To lock a drone's folding arm open, one hand-turned ring must draw together two shells that surround a 40 mm tube. From the arm socket's mouth outward, the shells carry a trapezoidal thread, 53 x 4 mm, 1.6 deep with 30° between its flanks, which starts at 5.5 mm. From 31 to 60 mm they form a cone whose radius falls from 24.9 to 22.5 mm. The ring has to take up all play by hand, run back along the tube until the shells are free, and stay where it is left. When folded, another arm's tube passes with its surface 45 mm from this tube's axis. On two of the six arms a cover's edge stands 0.85 mm out from the socket's mouth, 28.5 mm above the tube's axis. Gloves, mud and spray are normal. The moulding shop cannot unscrew a thread from a mould. 18,000 a year are needed.

The cone does the locking and the thread only pulls, so the ring spans both: 67 mm long, from 4 to 71 mm. It is moulded in PA6-GF30 with a plain bore, and the thread is then cut on a lathe, since the mould cannot unscrew.

Behind the thread the bore follows the shells' cone, whose radius falls 1 in 12. The nut can go 3.1 mm beyond first contact before it meets the cover's edge on two of the arms, which closes the shells by 0.52 mm across and absorbs wear and tolerance. About six turns, or 25 mm, free it from the thread; it is then slid on by hand to 60 mm, past the shells' end.

The outside is 62 mm across, 14 mm clear of the other folded tube, with 24 ribs for a gloved hand. The wall is 2.3 mm at its thinnest, over the thread's relief. A groove near the outer end takes a 40 x 1.5 mm O-ring, squeezed by 13%, whose drag on the tube keeps the loosened nut in place.

CAD program (build123d, mm):

```python
"""Sleeve nut."""

import math
from collections import namedtuple
from build123d import *

DRAFT = 0.6
TAPER = math.tan(math.radians(DRAFT))
Thread = namedtuple("Thread", "d pitch depth angle crest first turns relief")
ARM_THREAD = Thread(d=53, pitch=4, depth=1.6, angle=30, crest=1.4, first=5.5, turns=6, relief=(25, 35.5))
THREAD_PLAY, FLANK_PLAY, RELIEF_PLAY = 0.25, 0.2, 0.4
TUBE_D = 40
THREAD_END = ARM_THREAD.relief[1]
CRADLE_END = 60
WEDGE_START = 31
WEDGE_SLOPE = 1 / 12
SHELL_R = ARM_THREAD.d / 2 - ARM_THREAD.depth
NUT_RING_AT = 68.3
NUT_GROOVE = (42.6, 2)
NUT_START = 4
NUT_END = 71
NUT_D = 62
NUT_RIBS = 24
DOWN = Vector(0, 0, -1)


def tan(degrees):
    return math.tan(math.radians(degrees))


def flat(normal, point):
    return Plane(point, z_dir=normal)


def trimmed(faces, inset=0.0):
    block = Solid.make_box(2400, 2400, 2400, Plane((-1200, -1200, -1200)))
    for face in faces:
        block = block.split(face.offset(-inset), Keep.BOTTOM)
    return block.solid()


def outline(points, z=0.0):
    face = Face(Wire.make_polygon([(*p[:2], z) for p in points]))
    return face if face.normal_at().Z > 0 else -face


def groove(thread):
    """The turns of a nut's groove, from before its mouth into its relief."""
    turns = math.ceil((thread.relief[0] + thread.pitch / 3 - thread.first) / thread.pitch)
    return helical(thread, thread.d / 2 + THREAD_PLAY, thread.crest + FLANK_PLAY, range(-1, turns))


def helical(thread, outer, crest, turns, share=1.0):
    inner = thread.d / 2 - thread.depth - 0.3
    root = crest + 2 * (outer - inner) * tan(thread.angle / 2)
    section = Plane.XZ * outline([(inner, -root / 2), (outer, -crest / 2), (outer, crest / 2), (inner, root / 2)])
    turn = Solid.sweep(section, Edge.make_helix(thread.pitch, share * thread.pitch, outer), is_frenet=True)
    return [Pos(0, 0, thread.first + n * thread.pitch) * turn for n in turns]


def nut_bore(thread, mouth):
    """The (radius, height) line that the lathe leaves in a nut before it cuts the thread. Both ends are chamfered, so that the ridge runs out blunt."""
    crest, relief = thread.d / 2 - thread.depth + THREAD_PLAY, thread.d / 2 + RELIEF_PLAY
    step, (start, end) = relief - crest, thread.relief
    return [(relief, mouth), (crest, mouth + step), (crest, start - step / 2), (relief, start + step / 2), (relief, end)]


def cored_bore(thread, mouth):
    """The same bore as it is moulded, with stock and draft."""
    r = thread.d / 2 - thread.depth - 0.3
    return [(r + (thread.relief[1] - mouth) * TAPER, mouth), (r, thread.relief[1])]


def wedge(u):
    """(radius, place) on the cone that the two shells share, and that the nut closes round the tube."""
    return SHELL_R - (u - WEDGE_START) * WEDGE_SLOPE, u


threaded = True

r, rib_end = NUT_D / 2, NUT_END - 14
bore = [*nut_bore(ARM_THREAD, NUT_START), wedge(THREAD_END)] if threaded else [*cored_bore(ARM_THREAD, NUT_START), wedge(THREAD_END + 0.2)]
with BuildPart() as nut:
    with BuildSketch(Plane.XZ):
        Polygon((r - 1.4, NUT_START), (r - 1.8, THREAD_END), (r - 3.4, rib_end), (r - 6, NUT_END), (TUBE_D / 2 + 0.15, NUT_END), (TUBE_D / 2 + 0.3, CRADLE_END + 5.8),
                wedge(CRADLE_END + 4.5), *bore[::-1], align=None)
    revolve(axis=Axis.Z)
    grip = trimmed([flat(DOWN, (0, 0, NUT_START)), flat((-1, 0, 0), (r - 3.8, 0, 0)), flat((1, 0, TAPER), (r, 0, 0)), flat((1, 0, 0.45), (r - 0.5, 0, rib_end - 6)),
                    *(flat((0, s, TAPER), (0, s * 2.2, 0)) for s in (1, -1))])
    with PolarLocations(0, NUT_RIBS):
        add(grip)
    if threaded:
        add(groove(ARM_THREAD), mode=Mode.SUBTRACT)
        with Locations((0, 0, NUT_RING_AT)):
            Cylinder(NUT_GROOVE[0] / 2, NUT_GROOVE[1], mode=Mode.SUBTRACT)

result = nut.part
```
